A belt drives the gear of a robot's hip and ankle joints, and this short shaft links the belt's pulley to the gear's wave generator. Datum is the wave generator's inner face.

- Wave generator: bore 19 with keyway for a 6 × 6 key, from 0 to 26.
- Double-row ball bearing, 25 × 37 × 10, from 28 to 38. It is the only one on the shaft and takes the thrust.
- Pulley: bore 19 with the same keyway, from 38 to 52.5.

Fixed parts lie at -14 and at 59. The worst torque is 12.8 Nm, when the motor's brake drops; speed reaches 3000 rpm. Both hubs must come off for service. Four a year.

The bores fix the diameters, so strength doesn't decide here. Where a key seat leaves 15.5 mm of the 19, 12.8 Nm gives 17.5 MPa of shear. I turn it from 42CrMo4, which takes the keys' pressure and grinds well.

A collar of Ø28, 2 mm wide, stands between wave generator and bearing and locates both. The bearing's seat is ground to 25.01, so that the inner ring is pressed on and holds the thrust. It ends 0.2 mm short of the bearing, so the pulley bears on the ring and not on the shaft.

Each hub has a 12 mm parallel key, sunk 3.5, and is held by a circlip in an 18 mm groove. The grooves lie outside the hubs, where no torque passes. With 3 mm beyond each hub the shaft is 58.5 long and stays 3.5 mm off the part at 59.

The model, in FreeCAD:

```python
"""Input shaft."""

import FreeCAD as App
import Part
from FreeCAD import Vector

LEAD = 0.5  # lead-in chamfer of bores and spigots
WAVE_TOP = 26
JOURNAL_D = 25
SHAFT_D = 19
CLIP_D = 18
KEY_W = 6
KEY_L = 12
KEY_SUNK = 3.5
WAVE_KEY = 14
PULLEY_W = 19
LARGE_NOSE = 5
INPUT_BALL = 28
INPUT_BALL_W = 10
JOURNAL_SEAT = JOURNAL_D + 0.01


def turned(points):
    """Revolves a section of (diameter, z) corners; a third number chamfers its corner."""
    spots, corners = [Vector(p[0] / 2, 0, p[1]) for p in points], []
    for k, (point, spot) in enumerate(zip(points, spots)):
        if len(point) > 2:
            for other in (spots[k - 1], spots[(k + 1) % len(spots)]):
                corners.append(spot + (other - spot).normalize() * point[2])
        else:
            corners.append(spot)
    section = Part.Face(Part.makePolygon(corners + [corners[0]]))
    return section.revolve(Vector(0, 0, 0), Vector(0, 0, 1), 360)


def key_seat(z):
    x = SHAFT_D / 2 - KEY_SUNK
    r = KEY_W / 2
    s = (KEY_L - KEY_W) / 2
    a, b = Vector(x, r, z - s), Vector(x, r, z + s)
    c, d = Vector(x, -r, z + s), Vector(x, -r, z - s)
    slot = Part.Wire([
        Part.LineSegment(a, b).toShape(),
        Part.Arc(b, Vector(x, 0, z + KEY_L / 2), c).toShape(),
        Part.LineSegment(c, d).toShape(),
        Part.Arc(d, Vector(x, 0, z - KEY_L / 2), a).toShape(),
    ])
    # runs 1 mm past the shaft's surface
    return Part.Face(slot).extrude(Vector(KEY_SUNK + 1, 0, 0))


def clip_end(z, way):
    """Corners of a shaft's end beyond a hub's face at z, from the tip inward, with the circlip's groove."""
    return [(0, z + 3 * way), (SHAFT_D, z + 3 * way, LEAD), (SHAFT_D, z + 1.3 * way), (CLIP_D, z + 1.3 * way), (CLIP_D, z), (SHAFT_D, z)]


LARGE_L = LARGE_NOSE + PULLEY_W / 2
INPUT_PULLEY = INPUT_BALL + INPUT_BALL_W


def make_input_shaft():
    shaft = turned(clip_end(0, -1) + [(SHAFT_D, WAVE_TOP), (28, WAVE_TOP), (28, INPUT_BALL), (JOURNAL_SEAT, INPUT_BALL), (JOURNAL_SEAT, INPUT_PULLEY - 0.2, LEAD), (SHAFT_D, INPUT_PULLEY - 0.2)]
                   + clip_end(INPUT_PULLEY + LARGE_L, 1)[::-1])
    shaft = shaft.cut(key_seat(WAVE_KEY))
    shaft = shaft.cut(key_seat(INPUT_PULLEY + LARGE_L / 2))
    return shaft.removeSplitter()


result = make_input_shaft()
Part.show(result)
```
